On a micro servo's motor, this pinion drives the first reduction of 27:7. The shaft is 1.0 mm in diameter and ends 2.7 mm above the motor's front face, whose pilot stands 0.6 mm high. The mating brass wheel has 27 teeth of module 0.3, 20° pressure angle and -0.6 profile shift; its axis is 5.1 mm away and its teeth lie 1.9 to 2.6 mm above the motor face. The pinion turns inside a 3.2 mm bore closed 2.9 mm above that face. It transmits 2.9 N mm at stall and runs at up to 22,000 rpm in grease. We need 20,000 a year.

The ratio gives seven teeth. A profile shift of +0.6 avoids undercutting, which needs 10/17 = 0.59, and matches the wheel's -0.6 at standard centres. The tips are shortened to keep a land, giving 2.94 mm outside diameter and 0.13 mm clearance in the bore.

With only 2.9 N mm to carry, free-cutting brass is enough. The part is turned and drilled from bar, its bore sized with a broach, then hobbed. The 0.985 mm bore presses onto the 1 mm shaft, with 0.36 mm of metal left under the tooth roots. The pinion is 1.9 mm long although the wheel is only 0.7 mm wide; the extra length grips the shaft.

The model, in FreeCAD:

```python
"""Motor pinion. Its lower end is on z = 0, which lies 0.8 mm above the motor's front face; its top is level with the shaft's end."""

import math
import FreeCAD as App
import Part
from FreeCAD import Vector

STAGES = [(0.3, 7, 27, 0.04), (0.3, 7, 27, 0.03), (0.3, 7, 27, 0.025), (0.3, 8, 29, 0.015)]
PRESSURE_ANGLE, SHIFT, TOPPING = 20, 0.6, 0.2
MOTOR_PINION_L, MOTOR_PINION_BORE = 1.9, 0.985


def polar(radius, angle):
    return Vector(radius * math.cos(math.radians(angle)), radius * math.sin(math.radians(angle)), 0)


def tip_d(module, teeth, shift):
    """Pinions are topped, so that their shifted teeth keep a land."""
    return module * (teeth + 2 + 2 * shift - (2 * TOPPING if shift > 0 else 0))


def pinion_of(stage):
    """Module, teeth, shift and backlash. The wheel takes all the backlash of a mesh."""
    return STAGES[stage][0], STAGES[stage][1], SHIFT, 0


def gear_outline(module, teeth, shift, backlash):
    """Involute spur teeth, the first one on +x."""
    alpha = math.radians(PRESSURE_ANGLE)
    base, tip, root = module * teeth / 2 * math.cos(alpha), tip_d(module, teeth, shift) / 2, module * (teeth / 2 - 1.25 + shift)
    foot = max(base, root)

    def flank(radius, side):
        roll = math.acos(min(base / radius, 1))
        half = (math.pi / 2 + 2 * shift * math.tan(alpha) - backlash / module) / teeth + math.tan(alpha) - alpha - math.tan(roll) + roll
        return polar(radius, side * math.degrees(half))

    def flank_edges(side):
        edges = []
        if foot > root:
            edges.append(Part.LineSegment(flank(root, side), flank(foot, side)).toShape())
        for start, end in ((foot, (3 * foot + tip) / 4), ((3 * foot + tip) / 4, tip)):
            edges.append(Part.Arc(*[flank(r, side) for r in (start, (3 * start + 2 * end) / 5, end)]).toShape())
        return edges

    next_tooth = App.Rotation(Vector(0, 0, 1), 360 / teeth).multVec(flank(root, -1))
    tooth = flank_edges(-1)
    tooth.append(Part.Arc(flank(tip, -1), Vector(tip, 0, 0), flank(tip, 1)).toShape())
    tooth += reversed(flank_edges(1))
    tooth.append(Part.Arc(flank(root, 1), polar(root, 180 / teeth), next_tooth).toShape())

    outline = [edge.rotated(Vector(0, 0, 0), Vector(0, 0, 1), i * 360 / teeth) for i in range(teeth) for edge in tooth]
    return Part.Face(Part.Wire(outline))


pinion = gear_outline(*pinion_of(0)).extrude(Vector(0, 0, MOTOR_PINION_L))
pinion = pinion.cut(Part.makeCylinder(MOTOR_PINION_BORE / 2, MOTOR_PINION_L + 2, Vector(0, 0, -1)))

result = pinion
Part.show(result)
```
